The skid under an underwater vehicle has, on each side, an upper rail and a lower runner, which are joined only where the runner turns up at its two ends, 1,400 mm apart. One post a side is to prop them between those ends, standing upright between two level, parallel 316L tubes of 25.4 mm diameter with axes 283 mm apart. In a hard landing one side may put 1.6 kN through its post; the skid works in salt water, every bit of trapped air helps it float, and the yearly need is 50.

The load is small for any tube. At 25.4 × 1.6 mm the post has 120 mm² of steel, so 1.6 kN is 13 MPa, and over 283 mm buckling is far away. I choose that size because it matches the tubes it meets, and one stock then serves.

Matching diameters raise one difficulty: a full cope would run out to feather edges that burn away under the torch. So the tips are cut off 6.3 mm short of each neighbour's axis, where the full 1.6 mm wall remains, and the weld fills the rest. The post is then 270.4 mm long over its tips.

Both ends are sealed by their welds, so the post keeps its air. A 4 mm vent in one wall lets the gas escape while the second end is welded, and is plugged after that. The material is 316L, like the tubes at either end: its low carbon keeps chromium carbides from forming beside the welds, where salt water would then eat in along the grains. The heat tint must still be pickled off, or the steel rusts there all the same.

The part in OpenSCAD (millimetres):

```openscad
// Skid post.

$fn = 96;
eps = 0.01;

SIDES = [-1, 1];  // the post's lower and upper end
TUBE_WALL = 1.6;
// the post is airtight: its vent is plugged after welding
VENT_D = 4;
VENT_PLUG = 6;
VENT_INSET = 70;
SKID_D = 25.4;
SKID_LOW = 125;
SKID_TOP = 408;
SKID_EAR = 6.3;  // a coped end stops this far short of the axis of the tube that it meets
POST_SPAN = SKID_TOP - SKID_LOW;

// A tube along X between two others, whose axes stand span apart. It has a vent.
module coped_tube(d, wall, span, cope_d, ear) {
    difference() {
        rotate([90, 0, 90])
            linear_extrude(height = span - 2 * ear, center = true)
                difference() {
                    circle(d = d);
                    circle(r = d / 2 - wall);
                }
        for (s = SIDES)
            translate([s * span / 2, 0, 0])
                cylinder(d = cope_d, h = d + 2, center = true);
        translate([VENT_INSET - span / 2, 0, d / 2 - VENT_PLUG])
            cylinder(d = VENT_D, h = VENT_PLUG + eps);
    }
}

coped_tube(SKID_D, TUBE_WALL, POST_SPAN, SKID_D, SKID_EAR);
```
